Rear cover and heat sink of a motor's electronics. z runs outward from its rim; x and y from the axis.

- It sits on a 42 mm square housing with lips 39.1 mm across and 1 mm high.
- Board: 37 mm square, top at z 1.4. Transistors 1 mm high, within 18 x 10 mm about (0, −1), lose 1.2 W through a 2 mm pad to be squeezed to 1.5 mm.
- Openings: plug headers, x ±12.7, outward from y −14.1; sockets 8.2 x 4.2 mm at (±4.9, 16.9), top z 5.6; a port 7.5 x 2.5 mm in the +x side at y −3.3, below which the housing has a tongue 8.1 mm wide.
- Lights at (±11.4, 17.3) and (±4.8, 12.8); a 4.3 mm light pipe at (16, 16).
- M2.5 screws at (15.5, −15.5) and (−15.5, 15.5) must not load the board.
- Height up to 12 mm. No slides in the tool. 10,000 a year.

Heat and thin walls both point to die-cast A380. The shell has 1.3 mm walls and a 1.5 mm floor, and its outer face lies at z 6.5.

Inside, a pedestal comes down to z 3.9, which squeezes the pad to 1.5 mm over the transistors. Two screw blocks end 0.3 mm above the board, so the screws press the cover on the housing and not on the board.

Fins 4.4 mm high taper from 1.4 to 1 mm and stand in eight rows at 3.4 mm pitch along both sides; bars and bowed ribs fill the middle. The whole height is 10.9 mm.

Without slides, every opening must follow the pull. The port's notch runs to the rim, where the housing's tongue closes it. The socket windows run out over the upper wall, and the header opening cuts through the lower one. Only the round holes are drilled: two for screws, four for lights and one for the light pipe.

The model, in build123d:

```python
"""Cover."""

import math
from build123d import *

FRAME = 42  # NEMA 17
CORNER = 4
BOLT_SQUARE = 31
EDGE = 0.3  # half of it brings the sill of the socket windows in from the wall's inner face at the rim
DRAFT_OUT, DRAFT_IN = 1.5, 3  # die castings
ROOT_R = 0.8
SMALL_ROOT_R = 0.5
SCREW_HOLE = 2.9
BOARD_PROUD = 1.4  # the power board's top beyond the housing's rim
FET_H = 1
BRIDGE_Y = -1
PAD_SIZE = (18, 10)
PAD_T = 2
PAD_SQUEEZE = 0.5
USB_Y = -3.3
USB_NOTCH_W, USB_NOTCH_H = 8.6, 4.3
BUS_X = 4.9
BUS_Y = 16.9
WHITE_TOP = -14.1
WHITE_GAP = 0.3
WHITE_PITCH = 2.5
WHITE_END = 2.4
COVER_L = 6.5
COVER_WALL, COVER_FLOOR, SCREW_BLOCK_AT, SCREW_BLOCK_GAP = 1.3, 1.5, 13.3, 0.3  # the cover bears on the housing and clears the board
FIN_H, FIN_ROOT, FIN_TIP, FIN_BLEND, FIN_END_R, FIN_PITCH, FIN_ROWS = 4.4, 1.4, 1, 0.35, 2, 3.4, 8
FIN_STARTS = (16.4, 15, 14.3, 14.3)  # inner ends of the side fins, from the outermost row in
BAR_L = 10
SHORT_RIB_X, SHORT_RIB_L = 7.8, 9.6
LONG_RIB = (11.6, 18.4, 70)  # distance from the middle, length, radius of the bow
SMALL_BOW = (6.8, 18, 36)
LARGE_BOW = (10, 25, 30)
PORT_W, PORT_Y, PORT_NOTCH = 8.6, 14.6, 1
WHITE_PLAY = 0.3
LINK_AT, LINK_D = (11.4, 17.3), 2.5
PEEP_AT, PEEP_D, PEEP_RING_D, PEEP_RING_H = (4.8, 12.8), 1.2, 2.6, 0.5
PIPE_AT = (16, 16)
PIPE_D = 4.4
HALF = FRAME / 2
BOLT = BOLT_SQUARE / 2
SCREWS = [(BOLT, -BOLT), (-BOLT, BOLT)]  # the two standoffs that take the cover screws
LINKS = [(side * LINK_AT[0], LINK_AT[1]) for side in (-1, 1)]
PEEPS = [(side * PEEP_AT[0], PEEP_AT[1]) for side in (-1, 1)]
BUS_PORTS = [(side * BUS_X, BUS_Y) for side in (-1, 1)]
WHITE_SIDE_X = (2 + 3) * WHITE_PITCH / 2 + WHITE_END + WHITE_GAP
WHITE_SPAN = 2 * WHITE_SIDE_X + 2 * WHITE_PITCH + WHITE_END
ON_BASE = (Align.CENTER, Align.CENTER, Align.MIN)


def slope(degrees):
    return math.tan(math.radians(degrees))


def row(count, pitch):
    return [(k - (count - 1) / 2) * pitch for k in range(count)]


def square(size, corner, radius=0, z=0):
    """The frame's outline: a square with cut corners."""
    with BuildSketch(Plane.XY.offset(z)) as outline:
        Rectangle(size, size)
        chamfer(outline.vertices(), corner)
        if radius:
            fillet(outline.vertices(), radius)
    return outline.sketch


def fin_section():
    """A fin across: blended roots, drafted flanks and a round crest."""
    neck, foot = (FIN_TIP / 2, FIN_H - FIN_TIP / 2), FIN_ROOT / 2 + FIN_BLEND
    with BuildSketch(Plane.YZ) as section:
        with BuildLine():
            Line((0, 0), (foot, 0))
            blend = RadiusArc((foot, 0), (FIN_ROOT / 2, FIN_BLEND), 1.4 * FIN_BLEND)
            Line(blend @ 1, neck)
            mirror(about=Plane.YZ)
            ThreePointArc(neck, (0, FIN_H), (-neck[0], neck[1]))
        make_face()
    return section.sketch


def fin(length, bow=0):
    """A fin along x with rounded ends; with a radius of bow, its ends curve toward +y."""
    lean, top = FIN_H * slope(DRAFT_IN), FIN_H + 0.1
    with BuildPart() as rib:
        if bow:
            sweep_angle = 2 * math.degrees(math.asin(length / 2 / bow)) + 10
            centre = Axis((0, bow, 0), (0, 0, 1))
            revolve(fin_section().rotate(centre, -sweep_angle / 2), centre, sweep_angle)
        else:
            extrude(fin_section(), amount=length, both=True)
        with BuildSketch(Plane.XZ) as side:
            Polygon((-length / 2, 0), (length / 2, 0), (length / 2 - lean, top), (lean - length / 2, top), align=None)
            fillet(side.vertices().group_by(Axis.Y)[-1], FIN_END_R)
        extrude(amount=length, both=True, mode=Mode.INTERSECT)
    return rib.part


COVER_IN = COVER_L - COVER_FLOOR
COVER_TOP_HALF = HALF - COVER_L * slope(DRAFT_OUT)
PEDESTAL_Z = BOARD_PROUD + FET_H + PAD_T - PAD_SQUEEZE


def serial_notch():
    with BuildPart() as notch:
        with BuildSketch(Plane.YZ.offset(HALF - 2 * COVER_WALL)):
            with Locations((USB_Y, 0)):
                Trapezoid(USB_NOTCH_W, USB_NOTCH_H, 90 - DRAFT_IN, align=(Align.CENTER, Align.MIN))
        extrude(amount=3 * COVER_WALL)
    return notch.part


def cover_room():
    """The inside of the cover, with the notch for the serial port."""
    with BuildPart() as room:
        extrude(square(FRAME - 2 * COVER_WALL, CORNER - COVER_WALL / 2, ROOT_R * 2), amount=COVER_IN, taper=DRAFT_IN)
        with BuildSketch(Plane.XY.offset(BOARD_PROUD + SCREW_BLOCK_GAP)):
            with Locations(*[(math.copysign(HALF, x), math.copysign(HALF, y)) for x, y in SCREWS]):
                RectangleRounded(2 * (HALF - SCREW_BLOCK_AT), 2 * (HALF - SCREW_BLOCK_AT), 2)  # screw blocks
        extrude(amount=COVER_IN - BOARD_PROUD - SCREW_BLOCK_GAP, taper=-DRAFT_IN, mode=Mode.SUBTRACT)
        with BuildSketch(Plane.XY.offset(PEDESTAL_Z)):
            with Locations((0, BRIDGE_Y)):
                RectangleRounded(PAD_SIZE[0] + 0.6, PAD_SIZE[1] + 0.6, 1.5)
        extrude(amount=COVER_IN - PEDESTAL_Z, taper=-2 * DRAFT_IN, mode=Mode.SUBTRACT)
        fillet(room.edges().group_by(Axis.Z)[-1], SMALL_ROOT_R)
        add(serial_notch())
    return room.part & cover_block()


def cover_block():
    with BuildPart() as block:
        extrude(square(FRAME, CORNER), amount=COVER_L, taper=DRAFT_OUT)
    return block.part


def port_windows():
    """The bus sockets' windows, which run out over the upper wall."""
    with BuildPart() as windows:
        with BuildSketch(Plane.XY.offset(COVER_IN - ROOT_R)):
            with Locations(*[(x, HALF) for x, _ in BUS_PORTS]):
                Rectangle(PORT_W, 2 * (HALF - PORT_Y))
        extrude(amount=COVER_FLOOR + ROOT_R, taper=-DRAFT_OUT)
        with BuildSketch(Plane.XY.offset(COVER_L - PORT_NOTCH)):
            with Locations((0, HALF - COVER_WALL - EDGE / 2)):
                Rectangle(FRAME, FRAME, align=(Align.CENTER, Align.MIN))
        extrude(amount=-COVER_FLOOR, taper=-DRAFT_IN, mode=Mode.SUBTRACT)
    return windows.part


def cover_casting():
    with BuildPart() as cover:
        add(cover_block())
        add(cover_room(), mode=Mode.SUBTRACT)
        with Locations((0, 0, COVER_L)):
            with Locations(*PEEPS):
                Cone(PEEP_RING_D / 2, PEEP_RING_D / 2 - PEEP_RING_H / 2, PEEP_RING_H, align=ON_BASE)
            for y, start in zip(row(FIN_ROWS, FIN_PITCH), FIN_STARTS):
                with GridLocations(start + COVER_TOP_HALF, -2 * y, 2, 2):
                    add(fin(COVER_TOP_HALF - start))
            with GridLocations(0, FIN_PITCH, 1, 3):
                add(fin(BAR_L))
            for at, length, bow, turn in ((SHORT_RIB_X, SHORT_RIB_L, 0, 90), (*LONG_RIB, 90), (*SMALL_BOW, 0), (*LARGE_BOW, 0)):
                with Locations(*[Rot(0, 0, turn + side) * Pos(0, at) for side in (0, 180)]):
                    add(fin(length, bow))
        add(port_windows(), mode=Mode.SUBTRACT)
        with BuildSketch():
            with Locations((0, -HALF)):
                Rectangle(WHITE_SPAN + 2 * WHITE_PLAY, 2 * (HALF + WHITE_TOP + WHITE_PLAY))
        extrude(amount=COVER_L + FIN_H, taper=-DRAFT_OUT, mode=Mode.SUBTRACT)
    return cover.part


with BuildPart() as cover:
    add(cover_casting())
    with Locations((0, 0, COVER_L)):
        with Locations(*SCREWS):
            Hole(SCREW_HOLE / 2, COVER_L - BOARD_PROUD)
        with Locations(*LINKS):
            Hole(LINK_D / 2, COVER_FLOOR + ROOT_R)
        with Locations(*PEEPS):
            Hole(PEEP_D / 2, COVER_FLOOR)
        with Locations(PIPE_AT):
            Hole(PIPE_D / 2, COVER_FLOOR + ROOT_R)

result = cover.part
```
